Behind the glass in a box lid, a removable panel holds a 152 x 102 mm print flat. Datum: the panel's centre, with x along its length.

- The recess is 154 x 104 mm. Behind the 2 mm glass, 8.6 mm of depth remains, shared with a soft facing of at least 2 mm under the panel.
- Four turn buttons, one at the middle of each side, carry the panel through that facing and reach about 5 mm over its edges.
- A hand on the glass presses the middle with 100 N.
- A pull tab is riveted on at x = 61, y = 0. The rivet's shank is 4 mm across; its tail spreads to 6 mm at 45° on the glass side and must touch neither glass nor print.
- The owner lifts it out by hand, about 50 times.
- Dry rooms; 2,000 a year.

The panel matches the print at 152 x 102 mm, which leaves 1 mm of room all round for lifting it out.

MDF is flat, stable in dry rooms and cheap to saw from sheet. Stock 6 mm fits the depth. If only the two end buttons carried the 100 N, the stress would be 100 x 152 / 4 / 612 mm³ = 6 MPa. A 3 mm sheet would see 25 MPa, about the strength of ordinary MDF, and would bend the glass more.

The rivet hole is 4.1 mm across, with a 90° countersink opening to 6.6 mm on the glass side. The 6 mm tail therefore settles 0.3 mm below the surface and cannot mark the print or load the glass at one point.

The outline stays a plain rectangle with square corners, so the panel saw finishes it. Only the hole needs a second step, in a drilling jig.

The part in OpenSCAD (millimetres):

```openscad
// Backer. The origin is the middle of the face away from the glass; z points to the glass.

$fn = 96;

PRINT_L = 152;
PRINT_W = 102;
BACKER_T = 6;
RIVET_X = 61;
FLARE_D = 6;
RIVET_SINK = 0.3;  // keeps the tail off the glass
RIVET_HOLE_D = 4.1;

eps = 0.01;

// 90 degree countersink, open at z = 0 and pointing down
module countersink(d) {
    translate([0, 0, -d / 2])
        cylinder(h = d / 2 + eps, r1 = 0, r2 = d / 2 + eps);
}

module backer() {
    difference() {
        translate([-PRINT_L / 2, -PRINT_W / 2, 0])
            cube([PRINT_L, PRINT_W, BACKER_T]);

        translate([RIVET_X, 0, 0]) {
            translate([0, 0, -eps])
                cylinder(h = BACKER_T + 2 * eps, d = RIVET_HOLE_D);
            translate([0, 0, BACKER_T])
                countersink(FLARE_D + 2 * RIVET_SINK);
        }
    }
}

backer();
```
